In a fire nozzle this centre piece turns a full bore of water into a thin ring, which a sliding sleeve outside then shapes into jet or fog. It is held by a cross-piece 15 mm thick with a central M12 through thread; from that cross-piece's front face, the 62 mm nozzle bore opens at 45° from 103.1 mm on and reaches 73 mm across at 108.6 mm. The sleeve's bore is 90 mm. The ring must pass 2,000 l/min at 10 bar, and the water pushes the piece forward with 3 kN. We need 40 a year, for clean or dirty water.

Flow sets the gap: 0.0333 m³/s at 44.7 m/s needs 745 mm² without losses, and 828 mm² at a discharge coefficient of 0.9, a fair value for such a ring. A 45° cone parallel to the mouth, set 6.4 mm further forward, leaves 4.5 mm square to the surfaces. At the narrowest ring, 58.8 mm in mean diameter, that is 836 mm², for about 2,020 l/min. Set 5.8 mm forward, the cone would leave 760 mm², enough without losses, but would pass only about 1,830 l/min, 8% short. A flow test must still confirm the coefficient; if too much passes, the shoulder is faced back.

The head is 73 mm across, as wide as the mouth, and leaves 8.5 mm to the sleeve all round. A 20 mm stem joins it to the cross-piece and blocks little of the bore. Its shoulder seats on the front face, so the gap depends on turned lengths and not on how far the thread is screwed in.

The M12 thread passes right through the cross-piece. Its 9.5 mm relief is the weakest section: 3,000 N / 70.9 mm² = 42 MPa, well within 6061-T6. Nothing in the shape keeps the thread from working loose, and the water would then throw the piece out with the jet. So it goes in with medium thread locker and 15 N·m, which clamps the shoulder with about 6 kN, twice the water's push. With that push on top, the relief sees about 150 MPa in tension and twist, against a yield of 240 MPa. A smooth round head would give no tool a hold for that torque, so its front face has two blind holes for a pin spanner, 6 mm wide, 8 mm deep and 40 mm apart; each takes 375 N. The piece is turned in one with its stem, drilled and hard-anodised against grit in the water.

The model, in build123d:

```python
"""Baffle. z runs forward along the jet; the cross-piece's front face lies at z = 67.4."""

from build123d import *

OUTLET_L = 50
SPIDER_T = 15
STEM_THREAD_L = 17  # M12, fitted with medium thread locker and 15 Nm


def outline(points, on=Plane.XY):
    """A closed sketch through (u, v) or (u, v, corner radius)."""
    with BuildSketch(on, mode=Mode.PRIVATE) as sketch:
        Polygon(*[p[:2] for p in points], align=None)
        for u, v, r in (p for p in points if len(p) == 3 and p[2]):
            fillet(sketch.vertices().sort_by_distance((u, v, 0))[0], r)
    return sketch.sketch


def turned(profile, mode=Mode.ADD):
    """Revolves (diameter, z) or (diameter, z, corner radius) about z."""
    revolve(outline([(p[0] / 2, *p[1:]) for p in profile], Plane.XZ), Axis.Z, mode=mode)


NOZZLE_GASKET = 3
MOUTH_D = 73
SPIDER_AT = OUTLET_L + 0.8 * NOZZLE_GASKET  # the cross-piece's rear face; the gasket behind it is squeezed by a fifth
MOUTH_AT = 176
BAFFLE_LIFT = 6.4  # leaves a ring gap of 836 mm2, which passes 2,000 l/min at 10 bar with a discharge coefficient of 0.9
PIN_HOLE_D, PIN_HOLE_DEPTH, PIN_HOLE_SPAN = 6, 8, 40  # two blind holes in the front face, for a pin spanner

seat, head = SPIDER_AT + SPIDER_T, MOUTH_AT + BAFFLE_LIFT
tip = seat - STEM_THREAD_L
with BuildPart() as p:
    turned([(0, tip), (9.5, tip), (12, tip + 1.25), (12, seat - 3), (9.5, seat - 3), (9.5, seat), (20, seat), (20, head - (MOUTH_D - 20) / 2),
            (MOUTH_D, head), (MOUTH_D, head + 4), (MOUTH_D - 2, head + 5), (0, head + 5)])
    with Locations((-PIN_HOLE_SPAN / 2, 0, head + 5), (PIN_HOLE_SPAN / 2, 0, head + 5)):
        Cylinder(PIN_HOLE_D / 2, 2 * PIN_HOLE_DEPTH, mode=Mode.SUBTRACT)  # centred on the face, so half its length cuts

result = p.part
```
